Wanted: the running surface for the wheels of a ceiling vehicle that carries wafer pods day and night. Each vehicle has four wheels, so we need 1,200 a year.

The hub is aluminium, with a plain rim 113 mm in diameter and 30 mm wide. Its axle must run 62.5 mm above a flat aluminium rail. The rail is free for 5 mm beyond the rim on the inside and 13 mm on the outside.

Top speed is 3.2 m/s. A wheel normally bears 231 N, and 574 N while the vehicle reaches out over a shelf. The emergency stop counts on a grip of 0.4.

Pods travel right below, so metal dust is out of the question. Static charge must be able to pass from hub to rail. The air is at 20 to 25 °C, and wheels are inspected every six months.

Bare aluminium on an aluminium rail would shed metal dust, so the wheel gets a tread of polyurethane. The grade is antistatic, to lead charge to the rail. At 95 Shore A it is hard for a rubber; a softer one would sink in further under 574 N.

The tread is moulded straight onto the hub, which lies in the mould, and needs no other fastening. Braking pulls on the bond with 0.4 × 231 = 92 N. The tread is too soft to carry that round the rim, so the bond right above the rail takes nearly all of it. Even on a strip 10 mm long, 10 × 30 = 300 mm², that is only 0.3 MPa. Polyurethane holds several MPa on an aluminium rim that is blasted and primed before moulding, as this one must be. The primer lies between hub and tread, so it must be a conductive one, to let the charge through.

Rim and axle height leave a thickness of 6 mm and an outside diameter of 125 mm. The tread covers the rim's full 30 mm to spread the load. Its outer edges are rounded to 2 mm, which leaves 26 mm of flat running surface.

CAD program (OpenSCAD, mm):

```openscad
// Wheel tread.

$fn = 192;

WHEEL_D = 125;
WHEEL_W = 30;
TREAD_T = 6;

outside = WHEEL_D;
bore = WHEEL_D - 2 * TREAD_T;
width = WHEEL_W;
edge = 2;

// Half of the section, as (radius, z), with its outer corners rounded.
module profile() {
    hull() {
        translate([bore / 2, 0])
            square([outside / 2 - bore / 2 - edge, width]);
        for (z = [edge, width - edge])
            translate([outside / 2 - edge, z])
                circle(r = edge, $fn = 64);
    }
}

rotate_extrude()
    profile();
```
